A stereo camera has to watch the fingers of a robot's left hand from beside the wrist.

- Datum: the centre of the arm's flange. z runs along the fingers, x toward the palm's side; the thumb is on the −y side.
- Mount: a 60 mm drum from z = 0 to 22, with two radial M3 threads at z = 6.5, at 120° and 240° from x.
- Hand's fixings: radial screws and a clamp lever in the same drum at z = 17.5, at 60°, 120°, 180° and 240°. They reach down to z = 13.5 and must stay free.
- Camera: 42 × 42 × 23 mm, 60 g, two M3 threads 20 mm apart in its back.
- View: the middle of its face at (47, −55, 46), looking along (−0.14, 0.54, 0.83).
- USB plug: 12 × 8 mm, either in the camera's back, 8 and 12 mm off its middle, or in one side, 12 mm off its middle and 16 mm behind the face.
- Hand: above z = 22 it widens to 30 mm from the axis at z = 32 and 36 mm at z = 46. It must lift off with the camera in place.
- Knocks from packages. 50 a year.

The camera is tilted two ways to the drum, which would mean several set-ups on a mill. A resin print makes the angles free, and 50 a year need no tool.

An open ring, 13 mm high with a wall just under 3 mm, slips over the drum with 0.15 mm clearance. Two M3 screws hold it, with their heads on small spot faces. The ring stops at x = −21.

The camera sits in a square box with a 42.5 mm pocket, 2.75 mm sides and a 3 mm back. Two screws through the back wall pull it home. The box ends 5 mm behind the camera's face, so its edge stays out of the view.

A solid arm as high as the ring runs out to the box and spreads across it, so a knock is carried by a deep section. Above the ring everything is cut back to a cone that opens from 34 to 40 mm radius. The hand then passes with room to spare. Openings in the back and one side let the USB plug in at either place. The side one is cut on through the arm, to 30 mm from the camera's middle: if it ended at 27 mm, the arm would stand up to 2.5 mm in the way of the 12 mm plug.

CAD program (CadQuery, mm):

```python
"""Left camera bracket. Built for a right hand, with y the other way round, and mirrored at the end to the brief's datum."""

import math
import cadquery as cq

CLEAR = {2: 2.4, 2.5: 2.9, 3: 3.4, 4: 4.5, 5: 5.5, 8: 9, 10: 11}  # ISO 273 medium
ADAPTER_R = 30
CAMERA_W, CAMERA_T, CAMERA_SCREWS = 42, 23, 20  # 42 mm stereo camera, two M3 in its back
CAMERA_AT, CAMERA_TILT = (47, 55, 46), (33, -8)  # middle of its face; lean toward the fingers
USB_PORTS = {"left": ((8, -12, -CAMERA_T), (0, 0, 1)), "right": ((-CAMERA_W / 2, 12, -16), (1, 0, 0))}  # where each lead enters, and its way
CAMERA_RING_R, CAMERA_RING_H, CAMERA_WALL, CAMERA_PROUD, RING_SPOT, RING_END_X = 33, 13, 3, 5, 0.3, -21


def point(place, p):
    return (place * cq.Location(p)).toTuple()[0]


def rounded_box(width, height, radius):
    return cq.Sketch().rect(width, height).vertices().fillet(radius)


RING_SCREW_ANGLES = (120, 240)
CAMERA = (
    cq.Location(CAMERA_AT)
    * cq.Location((0, 0, 0), (1, 0, 0), CAMERA_TILT[0])
    * cq.Location((0, 0, 0), (0, 1, 0), CAMERA_TILT[1])
)  # z = 0 on its face


def camera_holder():
    outer, floor = CAMERA_W + 2 * CAMERA_WALL, -CAMERA_T - CAMERA_WALL
    camera = cq.Workplane(cq.Plane(CAMERA))

    # Arm from the ring to the camera's housing
    toward = cq.Location((0, 0, 0), (0, 0, 1), math.degrees(math.atan2(CAMERA_AT[1], CAMERA_AT[0])))
    root = [point(toward, (8, y, z)) for y, z in ((31, 0.5), (-31, 0.5), (-31, CAMERA_RING_H - 0.5), (31, CAMERA_RING_H - 0.5))]
    corner = outer / 2 - 1.5
    head = [point(CAMERA, p) for p in ((-corner, corner - 8, floor + 1), (corner, -corner, floor + 1), (corner, -corner, -CAMERA_PROUD - 1), (-corner, corner - 8, -CAMERA_PROUD - 1))]
    arm = cq.Solid.makeLoft([cq.Wire.makePolygon(points, close=True) for points in (root, head)], True)

    housing = camera.workplane(offset=floor).placeSketch(rounded_box(outer, outer, 2.5)).extrude(-floor - CAMERA_PROUD)
    pocket = camera.workplane(offset=-CAMERA_T).placeSketch(rounded_box(CAMERA_W + 0.5, CAMERA_W + 0.5, 5)).extrude(40)

    part = (
        cq.Workplane("XY")
        .circle(CAMERA_RING_R)
        .extrude(CAMERA_RING_H)
        .union(cq.Workplane(obj=arm))
        .union(housing)
        .cut(pocket)
        .cut(cq.Workplane("XY").cylinder(90, ADAPTER_R + 0.15))
        .cut(cq.Workplane("XY").box(40, 100, 100).translate((RING_END_X - 20, 0, 0)))
        .cut(cq.Workplane(obj=cq.Solid.makeCone(CAMERA_RING_R + 1, CAMERA_RING_R + 7, 25, cq.Vector(0, 0, CAMERA_RING_H))))
    )

    # the USB plug's ways, 3 mm outward so that the side one also clears the arm
    plugs = [(x - 3 * dx, abs(y), z - 3 * dz) for (x, y, z), (dx, _, dz) in USB_PORTS.values()]
    for plug in plugs:
        part = part.cut(cq.Workplane("XY").box(12, 13, 9).translate(plug).val().moved(CAMERA))

    # Camera screws, and the way in for their heads
    screws = [(x * CAMERA_SCREWS / 2, 0) for x in (-1, 1)]
    part = part.cut(camera.workplane(offset=floor - 0.5).pushPoints(screws).circle(CLEAR[3] / 2).extrude(CAMERA_WALL + 0.8))
    part = part.cut(camera.workplane(offset=floor).pushPoints(screws).circle(7 / 2).extrude(-20.8))

    # Ring screws, with a flat spot under each head
    for angle in RING_SCREW_ANGLES:
        a = math.radians(angle)
        radial = cq.Workplane(cq.Plane((0, 0, CAMERA_RING_H / 2), (0, 0, 1), (math.cos(a), math.sin(a), 0)))
        part = part.cut(radial.workplane(offset=CAMERA_RING_R - RING_SPOT).circle(6.5 / 2).extrude(15.1))
        part = part.cut(radial.workplane(offset=CAMERA_RING_R - CAMERA_WALL - 0.3).circle(CLEAR[3] / 2).extrude(CAMERA_WALL + 0.8))
    return part


result = camera_holder().mirror("XZ")
```
